- Purpose: turn the push of two racks into 90° of valve travel, and drive a position indicator above.
- Datum: spindle axis; z 0 at the cylinders' axis.
- Racks: module 1.5, 20°, 24 mm high about z 0, pitch lines 12 mm each side. Up to 2.5 kN each, 60 Nm together.
- Body: 30 mm bore from z -41 to 32.3, the only way in. It needs a seal and a bearing at its foot.
- Upper bush: 12 mm bore; shim and circlip lie on its flange, with the circlip from z 48.
- Drive shaft below: 14 mm square, reaching z -27.
- Two M6 stop bolts along x, at y ±11, z 28.5, tips at x 7.
- Above, to VDI/VDE 3845: shaft end at z 66 with a 4 mm slot, 4 deep.
- Indicator cap: pressed on the top 6 mm of the shaft, over two flats 10 mm apart that run along the slot.
- Air at up to 8 bar inside. 2,000 a year.

Everything has to pass a 30 mm bore from below, so the pinion is one turned piece, with no part wider than 29.6 mm. Sixteen teeth of module 1.5 give the 12 mm pitch radius. At 2.5 kN the root sees about 2,500 / (24 × 1.5 × 0.3) = 230 MPa, which calls for 42CrMo4.

The teeth run out over a 20 mm neck, just under their roots, so the hob has free ends: 8 mm below and 14 mm above. That is enough for a hob of up to 45 mm diameter; one of 63 mm would cut 1.1 mm into the cam's collar and the cone.

The stop cam is cut from a collar of 14.5 mm radius at z 26 to 32. Two flats, 7 mm from the axis and square to each other, meet the bolts 90° apart.

The foot holds a 14 mm square socket, 15 deep. Its corners stay 3.5 mm inside the grooves for O-ring and guide ring, and a cone above keeps metal round its end.

The 12 mm shank carries the circlip groove and two flats, and ends in the slot.

CAD program (CadQuery, mm):

```python
"""Pinion."""

from math import acos, cos, degrees, pi, radians, sin, tan
import cadquery as cq

STANDING = (True, True, False)


def polar(r, angle):
    return (r * cos(radians(angle)), r * sin(radians(angle)))


TRAVEL = 90
PLAY = 0.04
PRESSURE_ANGLE = 20
DRIVE_SQUARE, DRIVE_RISE = 14, 14  # ISO 5211 square
ACT_FOOT = -41
ACT_TOP = 46
CAM_ROOF, PINION_BORE_D = 32.3, 30
MODULE, PINION_TEETH, PINION_BACKLASH, PINION_W, PINION_NECK, PINION_D = 1.5, 16, 0.12, 24, 20, 12
PINION_R = MODULE * PINION_TEETH / 2
PISTON_PLAY = 0.4
GUIDE_RING = (2, 4.15, 1.5)
PINION_FOOT, JOURNAL_TOP, CONE_TOP = ACT_FOOT + 0.5, -26.5, -20  # the cone covers the socket's corners, and clears the hob
PINION_TOP, PINION_FLATS, FLATS_Z, SLOT = ACT_TOP + 20, 10, 52, 4  # VDI/VDE 3845: 20 high, slot 4 x 4
LOWER_GROOVE, LOWER_RING_Z, CLIP_GROOVE = (-39.3, 2), -35.7, (ACT_TOP + 2, 11.5, 1.1)
CAM_R, CAM_FACE, CAM_Z, CAM_TOP = 14.5, 7, 26, CAM_ROOF - 0.3


def groove(r, start, width, depth):
    return cq.Workplane(origin=(0, 0, start)).circle(r + 1).circle(r - depth).extrude(width)


def seal_groove(r, start, cord):
    """For an O-ring in a bore of radius r: squeezed by a fifth."""
    return groove(r, start, 4 / 3 * cord, 0.8 * cord)


def gear(module, teeth, pitch_r, backlash):
    """Involute outline with a tooth on +x."""
    pressure = radians(PRESSURE_ANGLE)
    base, root, tip = pitch_r * cos(pressure), pitch_r - 1.25 * module, pitch_r + module
    flank = (base + tip) / 2

    def half(r):
        roll = acos(min(base / r, 1))
        return degrees(pi / 2 / teeth - backlash / 2 / pitch_r + tan(pressure) - pressure - tan(roll) + roll)

    wheel = cq.Workplane().moveTo(*polar(root, -half(base)))
    for k in range(teeth):
        middle = 360 * k / teeth
        wheel = (
            wheel.lineTo(*polar(base, middle - half(base)))
            .threePointArc(polar(flank, middle - half(flank)), polar(tip, middle - half(tip)))
            .threePointArc(polar(tip, middle), polar(tip, middle + half(tip)))
            .threePointArc(polar(flank, middle + half(flank)), polar(base, middle + half(base)))
            .lineTo(*polar(root, middle + half(base)))
            .threePointArc(polar(root, middle + 180 / teeth), polar(root, middle + 360 / teeth - half(base)))
        )
    return wheel.close()


def pinion_profile():
    """Without the teeth: journal, cone, neck, the cam's collar and the shank."""
    journal, neck, top = (PINION_BORE_D - PISTON_PLAY) / 2, PINION_NECK / 2, (PINION_D - PLAY) / 2
    return [(0, PINION_FOOT), (journal - 0.5, PINION_FOOT), (journal, PINION_FOOT + 0.5), (journal, JOURNAL_TOP), (neck, CONE_TOP), (neck, CAM_Z), (CAM_R, CAM_Z),
            (CAM_R, CAM_TOP), (top + 0.5, CAM_TOP), (top, CAM_TOP + 0.5), (top, PINION_TOP - 0.5), (top - 0.5, PINION_TOP), (0, PINION_TOP)]


pinion = (
    cq.Workplane("XZ").polyline(pinion_profile()).close().revolve(360, (0, 0, 0), (0, 1, 0))
    .union(gear(MODULE, PINION_TEETH, PINION_R, PINION_BACKLASH).extrude(PINION_W / 2, both=True))
    .cut(seal_groove(PINION_BORE_D / 2, *LOWER_GROOVE))
    .cut(groove(PINION_BORE_D / 2, LOWER_RING_Z, *GUIDE_RING[1:]))
    .cut(groove(PINION_D / 2, CLIP_GROOVE[0], CLIP_GROOVE[2], (PINION_D - CLIP_GROOVE[1]) / 2))
)

# the faces that meet the stop bolts
cam_faces = (
    cq.Workplane(origin=(0, 0, CAM_Z))
    .polarArray(CAM_FACE + CAM_R / 2, -TRAVEL, TRAVEL, 2)
    .box(CAM_R, 2 * CAM_R, CAM_TOP - CAM_Z, centered=STANDING)
)
flats = (
    cq.Workplane(origin=(0, 0, FLATS_Z))
    .rarray(1, PINION_FLATS + 10, 1, 2)
    .rect(40, 10)
    .extrude(PINION_TOP - FLATS_Z)
)
slot = cq.Workplane(origin=(0, 0, PINION_TOP)).box(2 * PINION_D, SLOT, 2 * SLOT)
foot = cq.Workplane(origin=(0, 0, PINION_FOOT))
square = foot.box(DRIVE_SQUARE, DRIVE_SQUARE, DRIVE_RISE + 1, centered=STANDING)  # ISO 5211 square
drilling = foot.circle(DRIVE_SQUARE / 2).extrude(DRIVE_RISE + 3)

result = pinion.cut(cam_faces).cut(flats).cut(slot).cut(square).cut(drilling)
```
